A warming rack hangs between two cross pins under a grill lid. This piece, one at each side, joins the rack's rods to the pins.

Requirements, measured from the rear pin's axis:

- Both pins are 6.35 mm in diameter and parallel. The front one is 139.1 mm forward. The piece meets it 9 mm nearer the grill's centreline than it meets the rear pin.
- The pins must turn freely in it and must not slip out sideways to their axes.
- Six 6.35 mm rods cross above it and are resistance welded to it, at 12, 35, 58, 81, 104 and 127 mm forward. Their undersides lie 8.1 mm above the plane of the pin axes.
- Worst load is 51 N at the front pin.
- Hot, greasy air above food; stored outdoors.
- 2 per grill, 4,000 a year.

A single bent wire does the whole job: a straight shank with an eye curled under each end. Both eyes hang below the shank, so its top stays clear for the six rods.

The wire is 4.76 mm stainless 304, curled at 5.8 mm centreline radius. That leaves a 6.84 mm eye, about half a millimetre of play on the pin, and puts the top of the shank 8.18 mm above the pin axes, where the rods sink slightly into it at the weld. Each eye turns 270°. The remaining gap to the shank is 3.4 mm, too narrow for a 6.35 mm pin to leave.

The eyes are 139.35 mm apart along the shank, which allows for the 9 mm sideways offset. At 51 N the 12 mm beyond the last weld sees 51 × 12 / 10.6 = 58 MPa.

It comes off the wire bender, is tumbled to take off sharp ends, and is passivated.

The part in OpenSCAD (millimetres):

```openscad
// Rack hanger.

$fn = 96;
eps = 0.01;

HINGE_Y = 260;
HINGE_Z = 308;
LID_POSE = 20.5;
WIRE_D = 4.76;
EYE_R = 5.8;
RACK_PIVOT = [154, 367.5];
LINK_HEAD = [43, 389];  // with the lid ajar
HANGER_X = [296, 287];

// [y, z] of a lid point, turned about the hinge
function spot(point) =
    let (y = point[0] - HINGE_Y, z = point[1] - HINGE_Z)
    [
        HINGE_Y + y * cos(LID_POSE) + z * sin(LID_POSE),
        HINGE_Z - y * sin(LID_POSE) + z * cos(LID_POSE)
    ];

PIVOT = spot(RACK_PIVOT);
RACK_ARM = norm(PIVOT - LINK_HEAD);
HANGER_L = norm([RACK_ARM, HANGER_X[0] - HANGER_X[1]]);

// three quarters of a ring, counterclockwise from the angle start
module eye(start) {
    rotate(start)
        rotate_extrude(angle = 270)
            translate([EYE_R, 0])
                circle(d = WIRE_D);
}

module hanger() {
    eye(180);
    translate([-HANGER_L - eps, EYE_R, 0])
        rotate([0, 90, 0])
            cylinder(d = WIRE_D, h = HANGER_L + 2 * eps);
    translate([-HANGER_L, 0, 0])
        eye(90);
}

// drawn flat, then stood up in the YZ plane
rotate([90, 0, 90])
    hanger();
```
